The rotating end joint of a robot arm is closed by a ring that clamps its main bearing and holds its shaft seal. Measure heights from the ring's outer face into the joint.

- Turning flange: 90 mm across, 0.5 mm outside that face.
- Seal: 75 × 83 × 4 mm, pressed in from the outer face.
- Bearing: 86 mm outside diameter, outer face at height 6. Press only on its outer ring, from 78 mm diameter outward.
- Housing: end face at 6.2, eight M3 threads on a 109 mm circle, a 114.8 mm rim, then a 118 mm shoulder at height 12.
- The joint between ring and housing should not be open to crumbs.
- Tilting load from the arm: 120 Nm peak.
- Food, drink and cleaning cloths.
- Quantity: 20 a year.

This is a clamp first and a cover second. The 120 Nm tilt loads the worst of eight screws with 4 × 120 / (8 × 0.109) = 0.55 kN, which M3 takes easily. I turn it from aluminium 6061-T6 tube in two set-ups.

The clamping face lies at height 6 and the housing 0.2 mm further in, so the bearing is gripped before the ring can touch the housing. The seal sits in an 83 mm bore, 4 mm deep. Behind it a 2 mm lip stops it from being pushed into the bearing.

The screw heads are sunk 3.3 mm, clear of everything that turns. At the rim a skirt 1.5 mm thick reaches over the housing and ends 0.2 mm short of its shoulder. It covers the joint face and cannot hold the clamp open. The outside is 118 mm, flush with the housing.

The part in build123d (millimetres):

```python
"""Roll cover. Its outer face, from which the heights are measured, lies at z = 110; z runs into the joint."""

import math
from build123d import *

LEAD_IN = 0.4
CLEAR = {2: 2.4, 2.5: 2.9, 3: 3.4, 4: 4.5, 5: 5.5, 6: 6.6, 8: 9, 10: 11, 12: 13}
COUNTERBORE = {3: (6, 3.3), 4: (8, 4.3), 5: (9.5, 5.3), 8: (18, 6)}
CROSS_OUTER = 81
SEAL_OD, SEAL_W, RING_W = 83, 4, 6
ROLL_OD = 118
ROLL_Z = 110
ROLL_PCD = 109
ROLL_SEAMS = (122, 132)
ROLL_PILOT = 115
ROLL_DRIVE = ROLL_Z + RING_W


def corners(points):
    """The corners (r, z) of a turned section; a third number chamfers that corner."""
    out = []
    for before, (r, z, *edge), after in zip(points[-1:] + points[:-1], points, points[1:] + points[:1]):
        for other in (before, after) if edge else ():
            share = edge[0] / math.dist((r, z), other[:2])
            out.append((r + (other[0] - r) * share, z + (other[1] - z) * share))
        out += [] if edge else [(r, z)]
    return out


def outline(points, plane=Plane.XY):
    """A closed polygon on that plane, facing along its normal."""
    turning = sum(a[0] * b[1] - b[0] * a[1] for a, b in zip(points, points[1:] + points[:1]))
    return Face(Wire.make_polygon([plane.from_local_coords(p) for p in points[::1 if turning > 0 else -1]]))


def section(points):
    return outline(corners(points), Plane.XZ)


def under(z):
    """A face at z that looks down; its y is the piece's -y."""
    return Plane((0, 0, z), x_dir=(1, 0, 0), z_dir=(0, 0, -1))


def counterbored(d, depth=None):
    CounterBoreHole(CLEAR[d] / 2, COUNTERBORE[d][0] / 2, COUNTERBORE[d][1], depth)


C = LEAD_IN


def bearing_ring(outer, z):
    """The section of the ring that clamps the output bearing, which starts at z, and holds its seal."""
    return [(SEAL_OD / 2, z - RING_W, C), (outer / 2, z - RING_W, 0.8), (outer / 2, z, C), (CROSS_OUTER / 2 - 1, z), (CROSS_OUTER / 2 - 1, z - RING_W + SEAL_W), (SEAL_OD / 2, z - RING_W + SEAL_W)]


ROLL_COVER = [(SEAL_OD / 2, ROLL_Z, C), (ROLL_OD / 2, ROLL_Z, 0.5), (ROLL_OD / 2, ROLL_SEAMS[0] - 0.2, 0.3), (ROLL_PILOT / 2, ROLL_SEAMS[0] - 0.2, 0.3), (ROLL_PILOT / 2, ROLL_DRIVE),
              *bearing_ring(ROLL_OD, ROLL_DRIVE)[3:]]
ROLL_START = 22.5  # of its circles of eight screws

with BuildPart() as p:
    revolve(section(ROLL_COVER), Axis.Z)
    with Locations(under(ROLL_Z)), PolarLocations(ROLL_PCD / 2, 8, ROLL_START):
        counterbored(3, RING_W)

result = p.part
```
